Four quadcopter arms meet at the centre of the craft, and this plate clamps them from above against a lower plate. It also carries the electronics stack.

Sizes from the craft's centre:
- Arms at 45, 135, 225 and 315 degrees, 12 mm wide, each with vertical M3 screws at radius 38 and 45.
- Stack: four M3 screws from below, on a 30.5 mm square with its corners on the same diagonals.
- A housing stands round the stack. It has openings 16.6 mm wide for the plate at radius 34, on each diagonal.
- Housing sleeves, 9 mm across, at (±31.5, ±12).
- Signal leads drop past the plate at about (27, ±4).

A hard landing brings a bending moment of 12.9 N m from every arm at once. Thrust adds 16 N upward at radius 111. Indoor use; 300 plates a year with no tooling budget to speak of.

The landing moments of opposite arms meet in the middle of this plate. I therefore leave the middle solid, with only the twelve 3.2 mm screw holes in it.

The outline is a cross of four ears. They are 16 mm wide, which passes the 16.6 mm housing openings with 0.3 mm on each side. They reach out to radius 50, 5 mm beyond the outer screws, which shortens the free length of the arms. Their corners are rounded to 6 mm.

Between the ears the edge is a hollow of 16 mm radius. It spreads the stress where two ears meet. On the x axis it brings the edge in to about 18 mm, so the signal leads pass outside. The straight sides of the ears clear the sleeves by 1.3 mm.

Glass-epoxy (FR4), 2 mm thick, takes 415 MPa in bending and springs back. It is drilled and routed from sheet, so a new plate needs only a new cutting file.

The model, in build123d:

```python
"""Top plate."""

import math
from build123d import *

SHEET = 2  # thickness of the plate
HOLE_M3 = 3.2
ROTORS = [(225, 1, 60), (135, -1, 38), (45, 1, 8), (315, -1, 16)]
STACK_PITCH = 30.5  # standard flight stack
STACK_R = STACK_PITCH / math.sqrt(2)
HANGER_R = 38
ROOT_SCREW_R = 45
EAR_R, EAR_W = 50, 16
DIAGONALS = [rotor[0] for rotor in ROTORS]


def polar(r, angle, across=0):
    """The point r along the ray at that angle, and across to its left."""
    c, s = math.cos(math.radians(angle)), math.sin(math.radians(angle))
    return (r * c - across * s, r * s + across * c)


def rounded(corners):
    """An outline through corners (x, y, radius)."""
    with BuildSketch() as outline:
        Polygon(*[corner[:2] for corner in corners], align=None)
        for x, y, radius in corners:
            if radius:
                fillet(outline.vertices().sort_by_distance((x, y, 0))[0], radius)
    return outline.sketch


def ear(angle):
    return [(*polar(EAR_R, angle, side * EAR_W / 2), 6) for side in (-1, 1)]


def on_diagonals(r):
    return [polar(r, angle) for angle in DIAGONALS]


STACK_HOLES = on_diagonals(STACK_R)
WAIST = EAR_W / math.sqrt(2)

with BuildPart() as plate:
    with BuildSketch():
        add(rounded([corner for angle in sorted(DIAGONALS) for corner in (*ear(angle), (*polar(WAIST, angle + 45), 16))]))
        with Locations(*STACK_HOLES, *on_diagonals(HANGER_R), *on_diagonals(ROOT_SCREW_R)):
            Circle(HOLE_M3 / 2, mode=Mode.SUBTRACT)
    extrude(amount=SHEET)

result = plate.part
```
